Both upper long edges of an instrument case need a trim that also holds the sheet covers; 2,000 are needed a year, 260 mm long. Datum: x outwards from the side plate's inner face, z from the case's top, y along the edge.

- Side plate: painted steel, earthed, 1.9 mm thick, top edge at z −17; M3 screws from outside at z −23, y 30, 130, 230.
- Side cover: 0.91 mm sheet, outer face at x 5.5, top edge at z −12.5. It is pushed up into place from below.
- Top cover: 1.21 mm sheet, upper face at z −1.3, edge at x −4.5. It slides in from the rear.
- Flush with the front bezel, whose corner is bevelled from (−3, 0) to (6.5, −10.5), with both ends of the bevel rounded to 4 mm.
- Visible, and wiped with ethanol.
- The case holds 230 V wiring, so the strip must be earthed through the side plate.
- One part should serve left and right.

A constant section with two grooves and a visible bevel is extrusion work: 6063-T6, sawn to 260 mm, anodised and only then tapped, so that the threads are bare metal.

The section follows the bezel's bevel, and both ends of it are rounded to 4 mm like the bezel's: sharp ones would stand proud of the bezel by 0.4 mm at the top and 0.3 mm at the side. The section has a slot for each cover. The side slot is 1.36 mm wide for the 0.91 mm sheet and the top one 1.61 mm for the 1.21 mm sheet, which leaves room for paint and sliding. Both are 3 mm deep, and the covers enter them by 2.5 mm, so their edges are held without screws along the top.

A leg 3 mm thick hangs down inside the side plate and takes the three M3 screws. Its holes are tapped right through, giving six turns of thread. With the screws' heads straight on the side plate's paint, nothing would surely earth the strip, and a mains wire that came loose against the leg could make it live. So each screw has a toothed M3 lock washer under its head, which bites through the paint, and the bare threads lead on to the strip. The washer is 0.4 mm thick: an M3 × 6 button-head screw still reaches 6 − 1.9 − 0.4 = 3.7 mm in, right through the leg, and its 1.65 mm head stays 0.6 mm clear of the side cover. The holes lie symmetrically about the middle of the length, so the same strip turned end for end fits the other side.

The part in build123d (millimetres):

```python
"""Edge strip.

The finished part has the brief's x and z, but its y = 0 is the middle of the length, 130 from either end.
The constants and strip_section count x from the case's middle and z from the table it stands on.
"""

from build123d import *

WIDTH, DEPTH, HEIGHT = 171, 260, 362
HALF = WIDTH / 2
CORNER_X, CORNER_Z, STRIP_X, STRIP_Z = 76, 351.5, 72, 347
COVER_X = 84.5
COVER_TOP = 360.7
T_TOP = 1.21
T_COVER = 0.91
FRAME_X = 79
STRIP_SCREWS = [(y, 339) for y in (30, 130, 230)]
RIGHT = (1, 0, 0)
REAR = (0, 1, 0)
UP = (0, 0, 1)
UNDER = (Align.CENTER, Align.CENTER, Align.MAX)
CUT = Mode.SUBTRACT


def at(point, way=UP, x_dir=None):
    """A place whose z points along way."""
    return Location(Plane(point, x_dir=x_dir or (REAR if way[0] else RIGHT), z_dir=way))


def holes(points, way, d, depth, point=False):
    """Holes in a face that looks along way; with point they end in the drill's cone."""
    with Locations(*(at(p, way) for p in points)):
        Cylinder(d / 2, depth, align=UNDER, mode=CUT)
        if point:
            with Locations((0, 0, -depth)):
                Cone(0, d / 2, 0.3 * d, align=UNDER, mode=CUT)


def strip_section():
    """The right edge strip: a slot for each cover and a leg for the side plate."""
    side, top, slot, lip = COVER_X + 0.1, COVER_TOP - T_TOP, T_COVER + 0.45, COVER_TOP + 0.4
    return [(STRIP_X, HEIGHT), (CORNER_X, HEIGHT), (HALF, CORNER_Z), (HALF, STRIP_Z), (side, STRIP_Z), (side, STRIP_Z + 3), (side - slot, STRIP_Z + 3), (side - slot, STRIP_Z),
            (side - slot - 1.2, STRIP_Z), (side - slot - 1.2, CORNER_Z), (FRAME_X, CORNER_Z + 3.5), (FRAME_X, 333), (CORNER_X, 333), (CORNER_X, top - 1.5), (STRIP_X - 1, top - 1.5),
            (STRIP_X - 1, top), (STRIP_X + 3, top), (STRIP_X + 3, lip), (STRIP_X, lip)]


with BuildPart() as strip:
    with BuildSketch(Plane.XZ) as section:
        Polygon(*((x - FRAME_X, z - HEIGHT) for x, z in strip_section()[::-1]), align=None)
        for x, z in ((CORNER_X, HEIGHT), (HALF, CORNER_Z)):  # the bevel's ends, rounded like the bezel's
            fillet(section.vertices().sort_by_distance((x - FRAME_X, z - HEIGHT))[0], 4)
    extrude(amount=DEPTH / 2, both=True)
    holes([(0, y - DEPTH / 2, z - HEIGHT) for y, z in STRIP_SCREWS], RIGHT, 3, FRAME_X - CORNER_X)  # M3, tapped after anodising: the bare threads earth the strip

result = strip.part
```
